Two folding blades are held between a lower hub and this upper plate. It ties the tops of their pivots together while the rotor spins at up to 5,200 rpm.

Use the rotor axis as origin and the plate's underside as z 0. The pivots stand at (±18, 0). At each, a steel bush 4 mm across with a 3.1 mm bore butts against the underside, and a wave washer 9 mm across presses on it with 30 N. An M3 button screw comes down through the bush; its head is 5.7 mm wide and 1.65 high. The hub's own two M3 screws sit below at (0, ±6), with 5.7 mm heads, and should stay reachable from above.

Each 11 g blade has its centre of mass about 100 mm out, so it pulls with some 330 N; count half on this plate. Rain must not stand in it. 240 a year, and every gram spins.

165 N from each side pulls this plate like a strap, so I make it one: a bar of 7075-T6, 1.5 mm thick, milled in one set-up so that both pivot holes share one datum, then anodised.

Its ends are 11 mm round and cover the 9 mm washers. There the plate rises to 2.5 mm, and a 6.2 mm counterbore, 1 mm deep, shelters most of each screw head's edge. A 2 mm notch at each tip lets water out.

The middle narrows to about 5 mm, so both hub screws at ±6 mm stay clear for a key. On each side a diamond window saves mass. The two strips beside it are about 2.3 mm wide at the narrowest: 165 / (2 × 2.3 × 1.5) = 24 MPa in plain tension, which leaves room for the bending that their slant adds.

CAD program (CadQuery, mm):

```python
"""Hub cap. The blade screws' heads are sunk in its two bosses; a notch at each tip drains their seats."""

import cadquery as cq

HUB_R = 18
HUB_END_D = 11
HUB_CAP_T = 1.5
HUB_CAP_BOSS = 2.5
HUB_CAP_COUNTERBORE, HUB_CAP_NOTCH = 6.2, 2
BLADE_SCREW_HOLE = 3.1
HUB_CAP_WAIST = 2

HUB_ENDS = [(HUB_R, 0), (-HUB_R, 0)]


def hub_bar(waist, thickness):
    """A bar between the two blade pivots that swells or narrows to waist, half its width at its middle before the corners there are rounded."""
    end = HUB_END_D / 2
    shoulder = HUB_R / 2 - 1
    corners = [
        (HUB_R, 3.5), (shoulder, 6.6), (0, waist), (-shoulder, 6.6), (-HUB_R, 3.5),
        (-HUB_R, -3.5), (-shoulder, -6.6), (0, -waist), (shoulder, -6.6), (HUB_R, -3.5),
    ]
    bar = (
        cq.Workplane("XY")
        .polyline(corners).close()
        .extrude(thickness)
        .edges("|Z").filter(lambda e: abs(abs(e.Center().x) - shoulder) < 0.01)
        .fillet(6)
        .edges("|Z").filter(lambda e: abs(e.Center().x) < 0.01)
        .fillet(3.5)
    )
    ends = cq.Workplane("XY").pushPoints(HUB_ENDS).circle(end).extrude(thickness)
    return (
        bar.union(ends)
        .edges("|Z").filter(lambda e: HUB_R - end + 0.01 < abs(e.Center().x) < HUB_R - 0.01)
        .fillet(2)
    )


def hub_window(side):
    return (
        cq.Workplane("XY")
        .polyline([(side * 4, 0), (side * 8.3, 4.4), (side * 12.8, 0), (side * 8.3, -4.4)]).close()
        .extrude(HUB_CAP_BOSS)
        .edges("|Z").fillet(1.6)
    )


bosses = (
    cq.Workplane("XY", origin=(0, 0, HUB_CAP_T))
    .pushPoints(HUB_ENDS)
    .circle(HUB_END_D / 2)
    .extrude(HUB_CAP_BOSS - HUB_CAP_T)
)
notches = (
    cq.Workplane("XY", origin=(0, 0, HUB_CAP_T))
    .pushPoints([(HUB_R + HUB_END_D / 2, 0), (-HUB_R - HUB_END_D / 2, 0)])
    .slot2D(HUB_END_D + HUB_CAP_NOTCH, HUB_CAP_NOTCH)
    .extrude(HUB_CAP_BOSS - HUB_CAP_T)
)

cap = (
    hub_bar(HUB_CAP_WAIST, HUB_CAP_T)
    .union(bosses)
    .cut(hub_window(1))
    .cut(hub_window(-1))
    .faces(">Z").workplane(origin=(0, 0, 0))
    .pushPoints(HUB_ENDS)
    .cboreHole(BLADE_SCREW_HOLE, HUB_CAP_COUNTERBORE, HUB_CAP_BOSS - HUB_CAP_T)
    .cut(notches)
)

result = cap
```
